Two toothed discs on one hub drive each track of a small robot. This is the outer disc, the one fixed to the hub.

- Track: pins 8.8 mm apart, 17 to a turn. The links' knuckles have a radius of 1.7 mm. Teeth enter windows 3 mm wide, and the links' outer faces lie 3.3 mm outside the line of the pins.
- Only about 1.7 pitches of track lie on the sprocket.
- Hub: a shoulder 12 mm across, then a spigot 7.5 mm in diameter with flats 6 mm apart, 1.8 mm long. An M4 screw with a 9 mm washer clamps the disc.
- Three M3 posts on a 10 mm radius carry the inner disc, whose teeth must line up.
- Torque: 0.29 N m rated, 0.93 N m stalled, both ways.
- 4,000 a year.

With so little track on the sprocket, the teeth must be deep. The pins lie on a radius of 8.8 / (2 sin 10.6°) = 23.9 mm. The root circle, at 22.2 mm, just clears the knuckles, and the tips reach 26.7 mm, 0.1 mm short of the links' outer faces. Flanks of about 15° hold the knuckles under load and still let them leave.

The disc is 2 mm aluminium 5052-H32, with 0.5 mm to spare each side in the windows. If one tooth took the whole stall pull of 39 N at its tip, its root would see 39 x 4.5 / 6.75 mm³ = 26 MPa.

Laser cutting makes teeth, post holes and centre hole in one set-up, so they stay true to each other. One tooth gap is centred on a post hole, which shows how to line up the two discs. The centre hole has two flats, with 0.25 mm of play, and still drives if the screw slackens. Three curved slots lighten the disc.

CAD program (CadQuery, mm):

```python
"""Outer sprocket."""

import math
import cadquery as cq

SHEET = 2
POST_HOLE = 3.2
LINK_PITCH = 8.8
TEETH = 17
PITCH_R = LINK_PITCH / (2 * math.sin(math.pi / TEETH))
ROOT_R, TIP_R = 22.2, 26.7  # the teeth pass through the links' windows, to just under the bars' tops
TOOTH_ROOT_W, TOOTH_TIP_W = 4.5, 2  # flanks of 15 degrees hold a stalled motor on two teeth, and still shed the knuckles
TOOTH_ROOT_R, TOOTH_TIP_R = 1.5, 0.9
SPROCKET_POST_R = 10
SPROCKET_SLOT = (14, 7, 40)
HUB_D = 12
SPIGOT_D = 7.5
SPIGOT_AF = 6
SPIGOT_PLAY = 0.25


def turned(x, y, angle):
    """The point (x, y), turned about the origin by an angle in radians."""
    c, s = math.cos(angle), math.sin(angle)
    return (x * c - y * s, x * s + y * c)


def cut_spokes(body, post_r, slot):
    """Cuts three post holes, and three curved slots between them, out of the disc."""
    radius, width, span = slot
    half = math.radians(span / 2)
    inner, outer = radius - width / 2, radius + width / 2
    posts = cq.Workplane("XY").polarArray(post_r, 0, 360, 3).circle(POST_HOLE / 2).extrude(SHEET)
    curved = (
        cq.Workplane("XY")
        .moveTo(*turned(inner, 0, -half))
        .threePointArc((inner, 0), turned(inner, 0, half))
        .threePointArc(turned(radius, width / 2, half), turned(outer, 0, half))
        .threePointArc((outer, 0), turned(outer, 0, -half))
        .threePointArc(turned(radius, -width / 2, -half), turned(inner, 0, -half))
        .close()
        .extrude(SHEET)
    )
    body = body.cut(posts)
    for angle in (60, 180, 300):
        body = body.cut(curved.rotate((0, 0, 0), (0, 0, 1), angle))
    return body


def toothed_disc():
    """A toothed disc with a gap on +x."""
    root = math.sqrt(ROOT_R**2 - (TOOTH_ROOT_W / 2) ** 2)
    step = math.pi / TEETH
    profile = cq.Workplane("XY").moveTo(*turned(root, -TOOTH_ROOT_W / 2, step))
    for i in range(TEETH):
        angle = (2 * i + 1) * step
        profile = (
            profile.lineTo(*turned(TIP_R, -TOOTH_TIP_W / 2, angle))
            .lineTo(*turned(TIP_R, TOOTH_TIP_W / 2, angle))
            .lineTo(*turned(root, TOOTH_ROOT_W / 2, angle))
            .threePointArc(turned(ROOT_R, 0, angle + step), turned(root, -TOOTH_ROOT_W / 2, angle + 2 * step))
        )
    return (
        profile.close()
        .extrude(SHEET)
        .edges("|Z")
        .filter(lambda e: math.hypot(e.Center().x, e.Center().y) < PITCH_R)
        .fillet(TOOTH_ROOT_R)
        .edges("|Z")
        .filter(lambda e: math.hypot(e.Center().x, e.Center().y) > PITCH_R)
        .fillet(TOOTH_TIP_R)
    )


# The disc sits on the hub's spigot
spigot = (
    cq.Workplane("XY")
    .circle((SPIGOT_D + SPIGOT_PLAY) / 2)
    .extrude(SHEET)
    .intersect(cq.Workplane("XY").rect(SPIGOT_AF + SPIGOT_PLAY, HUB_D).extrude(SHEET))
)

result = cut_spokes(toothed_disc(), SPROCKET_POST_R, SPROCKET_SLOT).cut(spigot)
```
